- The rear shell of a tilting camera head, to be closed against dust and ammonia yet free to breathe.
- Datum: the head's centre; x along the lens, y along the tilt axis, z up.
- Cradle with camera, slid in from the front: x = ±22, legs' outer faces at y = −37.9 and 38.5, underside z = −28, leg tops z = 14. Electronics reach x = −45.
- Trunnion at +y: 8 mm pilot, a flat seat, three M2.5 screws evenly spaced on a 7.2 mm radius, one straight below the axis. At −y: a 20 mm stem that seats on the cradle. Each has a 20 × 1.5 mm O-ring.
- Front shell: meets at x = 20, screws at y = ±20, z = ±40, foam gasket 1.5 mm.
- Magnet 6 × 3 mm in the −y side at x = −4.3, z = 34.3.
- Free room: a ball of 62.5 mm radius. Arms at y = ±42.5 have 29 mm bores.
- Head 0.6 kg, torque 0.26 N m. 100 yearly.

Ribs, collars and pockets face several ways here. Printed nylon forms them without slides, which suits 100 a year; paint then seals its pores.

The shell is a ball of 61 mm radius with flats at y = ±41 and 2.5 mm walls. That leaves 1.5 mm to turn in. Ribs guide the cradle with 0.3 mm of play up to a stop, so it can't go in too deep.

At +y the wall is clamped between cradle and trunnion, which fixes the head sideways. At −y a 20.6 mm hole lets the stem reach the cradle, so the shell isn't squeezed from both sides. Collars 26 mm across hold the O-rings, and just enter the arms' bores.

The front edge has a recess 1 mm deep that presses the 1.5 mm gasket by a third, and a lip that laps 3 mm into the front shell. Four screw bosses run back through the shell. Their holes, like the screw holes at +y, lead in past gasket and O-ring, so all these screws are set in sealant. A 3 mm hole beside the +y arm lets the head breathe through a membrane. That holds back dust and wet, but ammonia gas passes it, and would pass a finer one too. The shell therefore misses the need to be closed against ammonia, and the boards inside need a barrier of their own. The designer of camera and electronics is asked to order them with all boards in acrylic lacquer, about 0.05 mm thick, put on by their makers before the lens is fitted. Lens, image sensor and socket contacts stay bare, so the contacts are to be tinned or gilt. The lacquer needs no more room in the shell.

The model, in FreeCAD:

```python
"""Head back. The cradle slides in between ribs, up to a stop; the +y wall is clamped between it and the trunnion."""

import math
import FreeCAD as App
import Part
from FreeCAD import Vector

AHEAD = Vector(-1, 0, 0)
NEAR = Vector(0, -1, 0)
FAR = Vector(0, 1, 0)
SIDES = (-1, 1)
CLEAR = {2: 2.4, 2.5: 2.9, 3: 3.4, 4: 4.5, 5: 5.5, 6: 6.6, 8: 9}
LEAD = 0.5  # lead-in chamfer
PLAY = 0.3  # between printed pieces
BEARINGS = {"608": (8, 22, 7, 12.5), "6001": (12, 28, 8, 17.1), "6804": (20, 32, 7, 23.8)}  # bore, outside, width, inner ring
TILT_UP = 15
TILT_HOME = (-13, 32)
TRUNNION_PILOT = 8
TRUNNION_SCREW_R = 7.2
SKIN = 2.5
HEAD_R = 61
HEAD_SIDE = 41
HEAD_SPLIT = 20
HEAD_BOSSES = [(sy * 20, sz * 40) for sy in SIDES for sz in SIDES]
HEAD_GASKET_GAP = 1
TRUNNION_CORD = 1.5
GUIDE_RIB = 2.5
SEAL_COLLAR = (26, 1.7)
BREATHER_D = 3
BREATHER_Z = 25
CRADLE_T = 3
CRADLE_L = 44
CRADLE_TOP = 14
ZOOM_W = 50


def circle_of(radius, angles):
    return [(radius * math.cos(math.radians(a)), radius * math.sin(math.radians(a))) for a in angles]


def block(x, y, z):
    """A box between two sizes on each axis."""
    return Part.makeBox(abs(x[1] - x[0]), abs(y[1] - y[0]), abs(z[1] - z[0]), Vector(min(x), min(y), min(z)))


def rods(points, way, d, length):
    """Round bosses or pockets that start at the points."""
    return [Part.makeCylinder(d / 2, length, Vector(*p), way) for p in points]


def both(size):
    return -size / 2, size / 2


CRADLE_Y = HEAD_SIDE - SKIN
TRUNNION_SCREWS = circle_of(TRUNNION_SCREW_R, (30, 150, 270))


def head_slice(radius, side, x0, x1):
    """What lies between two planes across the lens, of a ball with flat sides."""
    ball = Part.makeSphere(radius, Vector(0, 0, 0), Vector(1, 0, 0))
    ball.rotate(Vector(0, 0, 0), Vector(1, 0, 0), 60)  # the seam runs clear of the lip and the bosses
    return ball.common(block((x0, x1), both(2 * side), both(3 * radius)))


HEAD_SEAT = 6
TILT_MAGNET, = circle_of(math.hypot(*TILT_HOME), [math.degrees(math.atan2(*TILT_HOME[::-1])) - TILT_UP])  # home is the top of the range, so it is always sought upward
CRADLE_LOW = -ZOOM_W / 2 - CRADLE_T


def head_gasket(more=0):
    """Across the head, and up."""
    outer = Part.makeCylinder(math.sqrt(HEAD_R**2 - (HEAD_SPLIT + LEAD)**2) + more, HEAD_GASKET_GAP)
    outer = outer.common(block(both(2 * (HEAD_SIDE + more)), both(3 * HEAD_R), both(4 * HEAD_GASKET_GAP)))
    inner = Part.makeCylinder(math.sqrt((HEAD_R - SKIN - PLAY / 2)**2 - HEAD_SPLIT**2), HEAD_GASKET_GAP)
    inner = inner.common(block(both(2 * CRADLE_Y - more), both(3 * HEAD_R), both(4 * HEAD_GASKET_GAP)))
    gasket = outer.cut(inner)
    # x goes to y, y to z and z to x
    gasket.Placement = App.Placement(Vector(HEAD_SPLIT - HEAD_GASKET_GAP, 0, 0), App.Rotation(Vector(1, 1, 1), 120))
    return gasket


room = HEAD_R - SKIN
back = -2 * HEAD_R  # well behind the ball

# laps into the front
lip = head_slice(room - PLAY, CRADLE_Y - 4, HEAD_SPLIT, HEAD_SPLIT + 3)
lip = lip.fuse(head_slice(HEAD_R - 1, CRADLE_Y - 4, HEAD_SPLIT - 3, HEAD_SPLIT))
lip = lip.cut(head_slice(room - 2, CRADLE_Y, HEAD_SPLIT - 4, HEAD_SPLIT + 4))

inside = head_slice(HEAD_R - 1, HEAD_SIDE, back, HEAD_SPLIT + 1)
bosses = [rod.common(inside) for rod in rods([(HEAD_SPLIT, y, z) for y, z in HEAD_BOSSES], AHEAD, 9, 70)]

head = head_slice(HEAD_R, HEAD_SIDE, back, HEAD_SPLIT)
head = head.cut(head_slice(room, CRADLE_Y, back, HEAD_SPLIT + 1))
head = head.fuse([lip] + bosses).removeSplitter()
head = head.cut(head_gasket(1))

stop, top, low = -CRADLE_L / 2 - PLAY, CRADLE_TOP + PLAY, CRADLE_LOW - PLAY
added = []
for s in SIDES:
    added += [
        block((stop - GUIDE_RIB, HEAD_SPLIT - 4), (s * CRADLE_Y, s * (CRADLE_Y - CRADLE_T)), (top, top + GUIDE_RIB)),
        block((stop - GUIDE_RIB, HEAD_SPLIT - 4), (s * CRADLE_Y, s * (CRADLE_Y - 3 * CRADLE_T)), (low - GUIDE_RIB, low)),
        block((stop - GUIDE_RIB, stop), (s * CRADLE_Y, s * (CRADLE_Y - CRADLE_T)), (low, top)),
    ]
added += rods([(TILT_MAGNET[0], -CRADLE_Y, TILT_MAGNET[1])], FAR, 10, 2)
head = head.fuse(added).removeSplitter()

holes = rods([(HEAD_SPLIT, y, z) for y, z in HEAD_BOSSES], AHEAD, 3.2, 80)
holes += rods([(HEAD_SPLIT - HEAD_SEAT, y, z) for y, z in HEAD_BOSSES], AHEAD, 6, 80)
holes += rods([(TILT_MAGNET[0], -HEAD_SIDE, TILT_MAGNET[1])], FAR, 6.2, 3)
holes += rods([(0, -HEAD_SIDE, 0)], FAR, BEARINGS["6804"][0] + 2 * PLAY, SKIN)
holes += rods([(0, HEAD_SIDE, 0)], NEAR, TRUNNION_PILOT + 0.2, SKIN)
holes += rods([(x, HEAD_SIDE, z) for x, z in TRUNNION_SCREWS], NEAR, CLEAR[2.5], SKIN)
holes += rods([(0, HEAD_SIDE, BREATHER_Z)], NEAR, BREATHER_D, SKIN)  # it breathes through a membrane, in the lee of the arm; ammonia gas passes, so the boards inside need lacquer
for hole in holes:
    head = head.cut(hole)

for s in SIDES:  # a collar holds each trunnion's O-ring
    collar, = rods([(0, s * HEAD_SIDE, 0)], Vector(0, s, 0), *SEAL_COLLAR)
    seal, = rods([(0, s * HEAD_SIDE, 0)], Vector(0, s, 0), BEARINGS["6804"][0] + 1.5 * TRUNNION_CORD, SEAL_COLLAR[1])
    head = head.fuse(collar.cut(seal))

result = head.removeSplitter()
Part.show(result)
```
